- Joins a robot's forearm tube to the joint casting at each end.
- Datum: the casting's face, z toward the tube.
- The casting has a seat 68 mm wide and 10 mm deep in a 78 mm collar. Six M3 screws, evenly spaced from 30°, come in radially at z = −5. A 3.1 mm keyway at 0° sets the angle by a 3 mm pin.
- The aluminium tube is 80 mm outside with a 2.5 mm wall. Its end stands at z = 8, and it has 3 mm pin holes 16 mm further on, at 135° and 225°.
- Cables, 6 mm in all, run through the middle.
- Worst case, with the tool jammed: 160 N m of bending.
- The joint to the tube is permanent; the one to the casting must come apart.
- Needed: 40 a year.

One end must unscrew, the other never, so the collar is a screwed spigot and a bonded lap in one. It is turned from thick 6061-T6 tube, which saves boring out solid bar. Pin holes and threads are drilled in a jig.

The spigot is 67.95 mm and 9.8 mm long, so the shoulder seats before the end does. Its bore is 56 mm, which gives the M3 threads 6 mm of wall. At 160 N m the hardest-loaded screw takes about 1,570 N in shear, or 310 MPa on its 5 mm². That is the tightest figure here, and only when jammed.

The lap is 74.7 mm across and 25 mm long, which leaves 0.15 mm for epoxy all round. The bending puts only 160,000/(π x 37.35²)/25 = 1.5 MPa on the glue. Two pins hold the angle while it cures.

Between them the outside widens from 78 to 80 mm, so casting and tube meet without a step. The lap's wall is thinned to 2.5 mm, like the tube's.

The part in build123d (millimetres):

```python
"""Forearm collar."""

from functools import cache
from build123d import *

class Large:
    """J1 to J3. z runs from the housing's mouth toward its cap, and the side port points along x. Inside."""

    name, d, wall, bore, tail = "Large", 116, 4, 110, 111
    port_at, port_l, neck, collar, blend, seam, top, cap_round = 60, 70, 104, 104, 5, 118, 138, 8
    spigot, spigot_l, dish, seal_seat, screw, count, port_screw_l = 94, 11, 80, 94, 4, 8, 12
    # Hat-type strain wave unit of size 25. Its crossed roller bearing carries the output flange, and bears a tilting moment of 258 N m against the arm's 180 at most.
    spline_z, spline_d, spline_w, cup_d, bearing_w, bearing_split, hat_w = 13, 85, 10, 62, 21, 92, 3
    outer_pcd, outer_count, outer_screw_l, inner_pcd, inner_count, inner_screw_l, dowel_pcd = 102, 12, 40, 77, 16, 35, 72
    rotor_seal, nose_seal = (29, 38, 4), (25, 32, 4)  # they close the gear's grease room toward the motor and toward the hollow shaft
    web_w, ring_w, can, can_screw = 6, 10, 92, 3
    ball, ball_tight, shaft_bore, magnet_bore, flat = (30, 42, 7), 0.012, 22, 34, 0.8
    stator_d, stator_bore, stator_l = 80, 48, 28
    brake_d, brake_l, brake_hub, encoder_d, hollow_d, hollow_tight = 66, 16, 36, 34, 20, 0.04
    board_d, post_l, lug_r, lug_d, lead_r, lead_d, port_notch, lead_notch = 103, 25, 48, 10, 37, 5, (39, 24), (39, 16)  # notches: from radius, width
    sockets = {  # piece, radius and angle of its pins, and its turn
        "shaft": ("Power plug", 30.5, 222, 153), "port": ("Power plug", 30.5, 116, 153), "wrist": ("Wrist feed plug", 28, 346, 14), "motor": ("Phase plug", 29, 318, 158),
        "brake": ("Brake plug", 42.5, 259, 90), "sensor": ("Sensor plug", 42.5, 283, -90), "shaft bus": ("Arm bus plug", 42, 208, 90), "port bus": ("Arm bus plug", 42, 327, 90),
    }


class Small:
    """J4 and J5, laid out like the large joint. Inside."""

    name, d, wall, bore, tail = "Small", 78, 4, 70, 73
    port_at, port_l, neck, collar, blend, seam, top, cap_round = 44, 57, 72, 78, 3, 84, 116, 6
    spigot, spigot_l, dish, seal_seat, screw, count, port_screw_l = 68, 10, 58, 60, 3, 6, 10
    # The same unit in size 14, which bears 74 N m against 28
    spline_z, spline_d, spline_w, cup_d, bearing_w, bearing_split, hat_w = 12, 50, 6, 36, 15, 56, 2.5
    outer_pcd, outer_count, outer_screw_l, inner_pcd, inner_count, inner_screw_l, dowel_pcd = 64, 8, 30, 44, 8, 30, 44
    rotor_seal, nose_seal = (16, 24, 3), (15, 21, 3)
    web_w, ring_w, can, can_screw = 4, 9, 53, 2.5
    ball, ball_tight, shaft_bore, magnet_bore, flat = (17, 26, 5), 0.012, 13, 19, 0.5
    stator_d, stator_bore, stator_l = 42, 26, 17
    brake_d, brake_l, brake_hub, encoder_d, hollow_d, hollow_tight = 33, 13, 19, 29, 12, 0.03
    board_d, post_l, lug_r, lug_d, lead_r, lead_d, port_notch, lead_notch = 68, 20, 32, 8, 18.5, 3.2, (24, 12), (27, 8)
    sockets = {
        "shaft": ("Wrist power plug", 20, 100, -90), "port": ("Wrist power plug", 20, 320, -90), "motor": ("Wrist phase plug", 20, 200, -90), "brake": ("Brake plug", 26, 218, 90),
        "sensor": ("Sensor plug", 17, 250, -90), "shaft bus": ("Wrist bus plug", 26, 90, 90), "port bus": ("Wrist bus plug", 26, 326, 90),
    }


GAP = 1
BOARD_T = 1.6
ENCODER_L, ENCODER_GAP = 2, 1.3  # a ring stands off the board by its reader's 0.9 and 0.4 of air
DIAPHRAGM = (0.5, 1.2)
for j in (Large, Small):  # each joint's stack, from its mouth inward
    j.nose_seal_z = j.spline_z - j.nose_seal[2]
    j.nose_room_z = j.nose_seal_z - 1.5
    j.bearing_z = j.spline_z + j.spline_w
    j.hat_z = j.bearing_z + j.bearing_w
    j.sensor_z = j.hat_z + DIAPHRAGM[1]
    j.web_z = j.hat_z + j.hat_w
    j.ring_z = j.web_z + j.web_w
    j.front_ball_z = j.web_z - 2
    j.rotor_seal_z = j.front_ball_z - 2 - j.rotor_seal[2]
    j.stator_z = j.front_ball_z + j.ball[2] + 1
    j.rear_ball_z = j.stator_z + j.stator_l + 0.5
    j.plate_z = j.rear_ball_z + 2.5
    j.brake_z = j.rear_ball_z + j.ball[2] + 1.5
    j.board_z = j.brake_z + j.post_l
    j.encoder_z = j.board_z - ENCODER_GAP - ENCODER_L
    j.board_top = j.board_z + BOARD_T
    j.output_encoder_z = j.board_top + ENCODER_GAP
    j.can_pcd, j.shaft_end, j.hollow_bore, j.board_hole = (j.can + j.stator_d) / 2, j.rotor_seal[0], j.hollow_d - 2, j.hollow_d + 1
    j.port_screw_z = -GAP - j.spigot_l / 2
DOWEL_D = 3
FORE_TUBE = (80, 2.5)
FORE_COLLAR_L = 8
LAP = 25
GLUE_GAP = 0.15
LAP_SCREWS, LAP_SCREW_AT = 8, 6  # round each end of the upper arm's tube
LAP_PINS = (135, 225)
LAP_PIN_AT = 16
SLIP = 0.05
LEAD_IN = 0.5
ADD, CUT = Mode.ADD, Mode.SUBTRACT
ALONG_X = Rot(0, 90, 0)


def rod(d, z0, z1, mode=ADD):
    with Locations((0, 0, (z0 + z1) / 2)):
        Cylinder(d / 2, abs(z1 - z0), mode=mode)


def outline(corners, plane=Plane.XY):
    """A sketch through corners (u, v); a third number chamfers that corner, or rounds it if negative."""
    points = []
    for k, corner in enumerate(corners):
        here = Vector(corner[:2])
        if len(corner) > 2 and corner[2] > 0:
            points += [here + (Vector(corners[n % len(corners)][:2]) - here).normalized() * corner[2] for n in (k - 1, k + 1)]
        else:
            points.append(here)
    if sum(a.cross(b).Z for a, b in zip(points, points[1:] + points[:1])) < 0:
        points.reverse()
    with BuildSketch(plane) as sketch:
        Polygon(*points, align=None)
        for u, v, size in (c for c in corners if len(c) > 2 and c[2] < 0):
            fillet(sketch.vertices().sort_by_distance((u, v, 0))[0], -size)
    return sketch.sketch


def turned(*corners, mode=ADD):
    """Revolves a profile of (radius, z) corners about Z."""
    revolve(outline(corners, Plane.XZ), Axis.Z, mode=mode)


def holes(d, spots, z0, z1):
    with Locations(*spots):
        rod(d, z0, z1, CUT)


def spokes(count, z):
    """Frames whose z points outward, half a step off the x axis."""
    return [Rot(0, 0, (k + 0.5) * 360 / count) * Pos(0, 0, z) * ALONG_X for k in range(count)]


def spigot_pin(z):
    """Its z points outward, toward the keyway."""
    return Pos(0, 0, z) * ALONG_X


def spigot_holes(j, z, bore):
    holes(j.screw, spokes(j.count, z), bore / 2 - 1, j.spigot / 2)
    holes(DOWEL_D, [spigot_pin(z)], bore / 2 - 1, j.spigot / 2)


def lap_pins(z):
    return [Rot(0, 0, angle) * spigot_pin(z) for angle in LAP_PINS]


def tube_end(j, tube, length, *shape, screwed=False):
    """Its spigot enters a port below z = 0; the tube is pinned and bonded over the other end. shape: the outside between them."""
    r, lap, bore, end = (j.spigot - SLIP) / 2, tube[0] / 2 - tube[1] - GLUE_GAP, j.dish / 2 - 1, 0.2 - j.spigot_l
    screws_z, rib = length + LAP_SCREW_AT, lap - 5.5
    inside = [(lap - 2.5, screws_z + 7), (rib, screws_z + 4), (rib, screws_z - 4), (bore, screws_z - 7)] if screwed else [(lap - 2.5, 8), (bore, 3)]
    turned((bore, end, LEAD_IN), (r, end, LEAD_IN), (r, 0), *shape, (tube[0] / 2, length), (lap, length), (lap, length + LAP, 1), (lap - 2.5, length + LAP), *inside)
    spigot_holes(j, -j.spigot_l / 2, 2 * bore)
    holes(DOWEL_D, lap_pins(length + LAP_PIN_AT), lap - 4, lap)
    if screwed:
        holes(3, spokes(LAP_SCREWS, screws_z), rib - 1, lap)


@cache
def make_forearm_collar():
    with BuildPart() as collar:
        tube_end(Small, FORE_TUBE, FORE_COLLAR_L, (Small.collar / 2, 0), (FORE_TUBE[0] / 2, FORE_COLLAR_L / 2))
    return collar.part


result = make_forearm_collar()
```
